A 30 L spray tank of rotationally moulded HDPE has two plain stubs, for filler and sump. Its moulded surface is too rough and variable for a thread or a seal, so each stub gets a separate threaded neck.

Heights are from a level 4 mm above the root of the stub, where it leaves the tank's wall:
- stub: 101 mm outside, give or take a millimetre, with its end at 14 mm and a rounded lip; its 3 mm wall turns in to a flat end 89 mm across, with a hole of 80 mm in the filler and 25 mm in the sump
- screw cap: thread 112 × 3 mm; its flat gasket, 96 mm inside and 108.4 mm outside, presses down at 27 mm
- opening: 80 mm clear; in the filler a strainer basket hangs by a rim 89 mm across.

The joint to the tank must be permanent and tight against a full tank of pesticide, also at 3 g. Caps are opened many times a day with gloves on. 600 a year.

A permanent joint that pesticide can't attack is a weld, and HDPE welds to HDPE. So the ring is of the tank's own material. An inner flange, 2.6 mm thick with an 80 mm opening, lies on the stub's end and is joined to it by hot plate. The same flange carries the basket's rim.

Below the flange a skirt surrounds the stub. Its bore is 104 mm, which leaves 1.5 mm all round, so a stub that came out large still fits.

The thread occupies the top 14 mm, over four turns of 3 mm. Below it the outside steps in to 108 mm, which gives the threading tool a way out and the mould a place to part. The flat top rim takes the gasket.

The ring is injection moulded, then skimmed and threaded on a lathe, because HDPE shrinks too unevenly for a good thread straight from the mould. A blank moulded to the finished size leaves nothing to skim: with its draft the crest tapers from 112 mm to 111.8 mm, and the rim is already at 27 mm. So the blank has 0.8 mm more on the crest's radius and on the rim: its crest tapers from 113.6 mm to 113.4 mm, and its rim is at 27.8 mm.

The part in build123d (millimetres):

```python
"""Neck ring."""

import math
from functools import cache
from build123d import *

NECK_D = 112
NECK_H = 27
NECK_BORE = 80
STUB_H = 14
RING_FOOT = 2
RING_STEP = 13
RING_WAIST = 108
RING_STOCK = 0.8                               # on the moulded blank's crest and rim, for the lathe to skim
RING_BORE, RING_FLANGE_T = 104, 2.6            # the threaded ring is butt-welded by its flange on the stub's end; its skirt clears the stub's scatter
Z = Vector(0, 0, 1)


def sin(a):
    return math.sin(math.radians(a))


def tan(a):
    return math.tan(math.radians(a))


def outline(points):
    """A closed sketch through corners (u, v) or (u, v, radius)."""
    corners, runs = [Vector(p[0], p[1]) for p in points], []
    for k, here in enumerate(corners):
        if len(points[k]) < 3 or not points[k][2]:
            runs.append([here])
            continue
        a, b, r = (corners[k - 1] - here).normalized(), (corners[(k + 1) % len(corners)] - here).normalized(), points[k][2]
        half = a.get_angle(b) / 2
        runs.append([here + a * (r / tan(half)), here + (a + b).normalized() * (r / sin(half) - r), here + b * (r / tan(half))])
    edges = []
    for run, following in zip(runs, runs[1:] + runs[:1]):
        if len(run) == 3:
            edges.append(Edge.make_three_point_arc(*run))
        if (following[0] - run[-1]).length > 1e-6:
            edges.append(Edge.make_line(run[-1], following[0]))
    face = Face(Wire(edges))
    return face if face.normal_at().Z > 0 else -face


def lathe(profile, at=(0, 0, 0), along=Z, mode=Mode.ADD):
    """Revolves corners (radius, height) about an axis."""
    frame = Plane(Vector(at), z_dir=along)
    return revolve(frame.location * (Plane.XZ * outline(profile)), Axis(frame.origin, frame.z_dir), mode=mode)


@cache
def make_neck_ring(moulded=False):
    """As moulded its crest has draft, and crest and rim have stock; the lathe skims both and cuts the thread."""
    bore, waist = RING_BORE / 2, RING_WAIST / 2
    crest, rim = NECK_D / 2 + RING_STOCK * moulded, NECK_H + RING_STOCK * moulded
    with BuildPart() as neck:
        lathe([(bore, RING_FOOT), (waist - 0.1, RING_FOOT), (waist, RING_STEP), (crest, RING_STEP), (crest - 0.11 * moulded, rim - 2), (crest - 2, rim), (bore - 0.55, rim),
               (bore - 0.7, STUB_H + RING_FLANGE_T), (NECK_BORE / 2, STUB_H + RING_FLANGE_T), (NECK_BORE / 2, STUB_H), (bore - 0.15, STUB_H)])
    return neck.part


result = make_neck_ring()
```
